Each wheel of a ride-on show chair sits in a box-shaped cover. Design the cover's outer wall, which hides a 127 mm wheel. Heights are from the floor, widths from the wall's upright middle line.

- Top panel: 3 mm acrylic, underside at 187 mm. Two slots, 18.2 mm wide and 6.1 mm deep from its outer edge, are centred at ±98 mm.
- Side panels: 6 mm thick, outer faces at ±126 mm. Each has a tongue from 130 to 160 mm high that ends flush with this wall's outer face.
- Bumper strips lap over both ends, on two of the four walls over one end only, and are held by 2.9 mm tapping screws at ±114 mm, 26 and 176 mm high. At an end without a strip, the upper screw holds a corner block against the wall's back instead.
- The axle's screw head ends 12.6 mm behind the wall's outer face. The frame's cross tube, from 82 to 101 mm high, runs behind the wall's full width and ends 9 mm behind that face.
- Keep at least 10 mm off the floor.
- Indoor use, scuffs only. Four a year.

The wall must locate two other panels, take screws in its face and survive scuffs. Birch plywood 6 mm thick does all three: it glues well, holds a 2.9 mm screw in a 2.2 mm pilot hole, and leaves 3 mm to the frame's cross tube and 6.6 mm to the axle's screw head. Laser cutting gives the joints directly, without a jig.

The panel is 252 mm wide and runs from 15 to 187 mm above the floor. Two tabs, 18 mm wide and 3 mm high, rise into the top panel's slots and end flush with its upper face. A notch 6 mm deep and 30.1 mm high in each end takes a side panel's tongue. The cover thus squares itself while the glue sets.

The four pilot holes lie 12 mm in from the ends, where the bumper strips lap. All four walls have them at both ends, so that one pattern fits every place. At an end without a strip, the upper hole takes the corner block's screw and the lower one stays empty. As drawn, at 2.2 mm, that upper hole misses its need: the screw bites in wall and block alike and can't pull the block up. It must be drilled out to 3.2 mm at those ends, so that the screw grips only in the block.

The model, in FreeCAD:

```python
"""Skirt. Drawn flat, y up from the floor."""

import FreeCAD as App
import Part
from FreeCAD import Vector

PILOT = {2.9: 2.2, 3.5: 2.7}
COVER_TOP, SKIN, SKIRT_LOW, PLY = 190, 3, 15, 6
COVER_UNDER = COVER_TOP - SKIN
COVER_HALF = 126
COVER_TAB_AT = 98
COVER_TAB_W = 18
SIDE_TAB = (130, 160)
BUMPER_SCREW_AT = 114
BUMPER_SCREW_Z = (26, 176)
BOTH = (-1, 1)


def block(x0, x1, y0, y1, z0, z1):
    corner = Vector(min(x0, x1), min(y0, y1), min(z0, z1))
    return Part.makeBox(abs(x1 - x0), abs(y1 - y0), abs(z1 - z0), corner)


skirt = block(-COVER_HALF, COVER_HALF, SKIRT_LOW, COVER_UNDER, 0, PLY)
for s in BOTH:
    skirt = skirt.fuse(block(s * COVER_TAB_AT - COVER_TAB_W / 2, s * COVER_TAB_AT + COVER_TAB_W / 2, COVER_UNDER, COVER_TOP, 0, PLY))
    skirt = skirt.cut(block(s * COVER_HALF, s * (COVER_HALF - PLY), SIDE_TAB[0] - 0.05, SIDE_TAB[1] + 0.05, 0, PLY))
skirt = skirt.cut([Part.makeCylinder(PILOT[2.9] / 2, PLY, Vector(s * BUMPER_SCREW_AT, z, 0)) for s in BOTH for z in BUMPER_SCREW_Z])

result = skirt.removeSplitter()
Part.show(result)
```
